This shaft drives the toothed pulley of a linear axis with 9.5 N m, reversing, under a belt pull of 1.3 kN, at 10 to 40 °C. From the pulley's middle, the aluminium pulley reaches 16 mm each way; it has a 14 H6 bore and a keyway for a 5 mm key. Two bearings, 10 x 26 x 8 mm, have their inner faces at 25 mm on either side. On the drive side the housing ends at 36 mm with a 20 mm opening, and a clamp coupling needs a plain 10 h7 end at least 10 mm beyond it. On the other side a cap closes the room at 34.4 mm. The volume is 600 a year.

A reversing torque would work a loose key to and fro, so friction should carry it. I make the pulley's seat 14.035 mm across, 0.02 to 0.04 mm tight in the bore, and 30 mm long. At 40 °C the aluminium gives back only about 0.003 mm.

The pulley is pressed on up to a 17 mm collar. The 32 mm keyway runs 8 mm past the tight seat, so the key clocks the pulley before the press begins.

The shaft is C45, turned, with seat and journals ground in one holding. The journals are 10.004 mm, up to shoulders 50 mm apart. The drive end is 9.99 mm and stands 11 mm out of the housing. Its torsion is 16 × 9,500 / (π × 9.99³) = 49 MPa, low for this steel.

The model, in CadQuery:

```python
"""Input shaft. Along z, with its drive end (10 mm, plain, for a clamp coupling) downward. The pulley is pressed on from above, up to the collar."""

import cadquery as cq

LEAD_IN = 0.5
PULLEY_L = 32
BEARING_6000 = (10, 26, 8)
SHAFT_END, COUPLING_D = 47, 9.99  # 10 h7
JOURNAL_D = 10.004  # 10 k5
SHAFT_D, SHAFT_BODY_D, SHAFT_SHOULDER, SHAFT_EDGE = 14, 13.98, 25, 0.3
SHAFT_SEAT_D, SHAFT_SEAT_L = 14.035, 30  # 0.02 to 0.04 tight in the pulley, so that friction carries the reversing torque
SHAFT_COLLAR_D, SHAFT_COLLAR_L = 17, 5
KEY_W = 5
KEY_L = 32
KEY_IN_SHAFT = 3
KEY_AT = 6  # the key clocks the pulley before the press begins

journal, body, end, top = JOURNAL_D / 2, SHAFT_BODY_D / 2, COUPLING_D / 2, SHAFT_SHOULDER + BEARING_6000[2]
shoulder = [(body, SHAFT_SHOULDER - SHAFT_EDGE), (body - SHAFT_EDGE, SHAFT_SHOULDER), (journal, SHAFT_SHOULDER)]
cap_side = shoulder + [(journal, top - LEAD_IN), (journal - LEAD_IN, top), (0, top)]
drive_side = shoulder + [(journal, top), (end, top), (end, SHAFT_END - LEAD_IN), (end - LEAD_IN, SHAFT_END), (0, SHAFT_END)]

seat = cq.Workplane("XY", origin=(0, 0, -PULLEY_L / 2)).circle(SHAFT_SEAT_D / 2).extrude(SHAFT_SEAT_L)
collar = (
    cq.Workplane("XY", origin=(0, 0, -PULLEY_L / 2 - SHAFT_COLLAR_L))
    .circle(SHAFT_COLLAR_D / 2)
    .extrude(SHAFT_COLLAR_L)
)
keyway = (
    cq.Workplane("YZ", origin=(SHAFT_D / 2 - KEY_IN_SHAFT, 0, KEY_AT))
    .slot2D(KEY_L, KEY_W, 90)
    .extrude(KEY_W)
)
shaft = (
    cq.Workplane("XZ")
    .polyline(cap_side + [(r, -z) for r, z in reversed(drive_side)])
    .close()
    .revolve(360, (0, 0, 0), (0, 1, 0))
    .union(seat)
    .union(collar)
    .cut(keyway)
)

result = shaft
```
